Wires and small boards are laid on a ceramic tile on a steel block and soldered there. They need an edge at the left to be pushed against, one the operator can set for flat or taller work.

Datum: the block's left face, from its middle (y, to the rear) and its underside (z).
- Face 18 wide, free from z 3 to 30. Two M3 threads at y ±4.5, z 20, 7 deep.
- The tile's top is at z 32.
- The edge must go below the tile's top, out of the way, and at least 4 above it.
- Fingers push work against it with some 10 N.
- Hot solder and flux fall on it, and bare fingers touch it.
- 300 a year.

Solder drops and a hot iron rule out plastic here, and 10 N is nothing for steel. A flat plate of 2 mm DC01, laser cut, tumbled smooth for the fingers and blackened, is enough.

Height is set by two upright slots, 3.4 wide with 5 mm between their end centres. At its lowest the plate spans z 11 to 31.5, so its edge lies 0.5 mm under the tile's top and flat work passes over it. Raised by the full 5 mm it stands 4.5 mm above the tile. Two screws 9 mm apart keep the edge from turning once they are tight, better than one screw would. They don't level it while it is set: M3 screws have 0.4 mm of play in the slots, so the loose plate can tilt until 9 mm x cos(tilt) is 8.6 mm, which is some 17 degrees. Pushed fully down or fully up, with both screws at the ends of their slots, it stands level. In between, the operator levels it by eye before tightening.

The plate is 20 mm wide and 20.5 high. It is flush with the block at the rear and stands 2 mm proud in front.

CAD program (FreeCAD, mm):

```python
"""Jig fence."""

import FreeCAD as App
import Part
from FreeCAD import Vector

FENCE, FENCE_Z, FENCE_T, FENCE_SCREWS, FENCE_RISE = (19, 20.5), 11, 2, 9, 5
CLEARANCE = {3: 3.4, 4: 4.5, 5: 5.5}
LEFT = Vector(-1, 0, 0)


def either(size):
    return -size / 2, size / 2


JIG_FENCE_HOLES = [(y, FENCE_Z + 9) for y in either(FENCE_SCREWS)]


def slot(y, z, length, width):
    """Upright slot through the fence, length between the centres of its ends."""
    r = width / 2
    low, high = z - length / 2, z + length / 2
    a, b = Vector(0, y - r, low), Vector(0, y + r, low)
    c, d = Vector(0, y + r, high), Vector(0, y - r, high)
    outline = Part.Wire([
        Part.Arc(a, Vector(0, y, low - r), b).toShape(),
        Part.LineSegment(b, c).toShape(),
        Part.Arc(c, Vector(0, y, high + r), d).toShape(),
        Part.LineSegment(d, a).toShape(),
    ])
    return Part.Face(outline).extrude(LEFT * FENCE_T)


def fence_plate():
    """It stands at its lowest; its slots raise it above the pad."""
    width = FENCE[0] + 1
    plate = Part.makeBox(FENCE_T, width, FENCE[1], Vector(-FENCE_T, -1 - width / 2, FENCE_Z))
    corners = [e for e in plate.Edges if abs(e.BoundBox.XLength - FENCE_T) < 0.01
               and e.BoundBox.YLength < 0.01 and e.BoundBox.ZLength < 0.01]
    plate = plate.makeFillet(0.5, corners)
    slots = [slot(y, z - FENCE_RISE / 2, FENCE_RISE, CLEARANCE[3]) for y, z in JIG_FENCE_HOLES]
    return plate.cut(slots)


fence = fence_plate()

result = fence
Part.show(result)
```
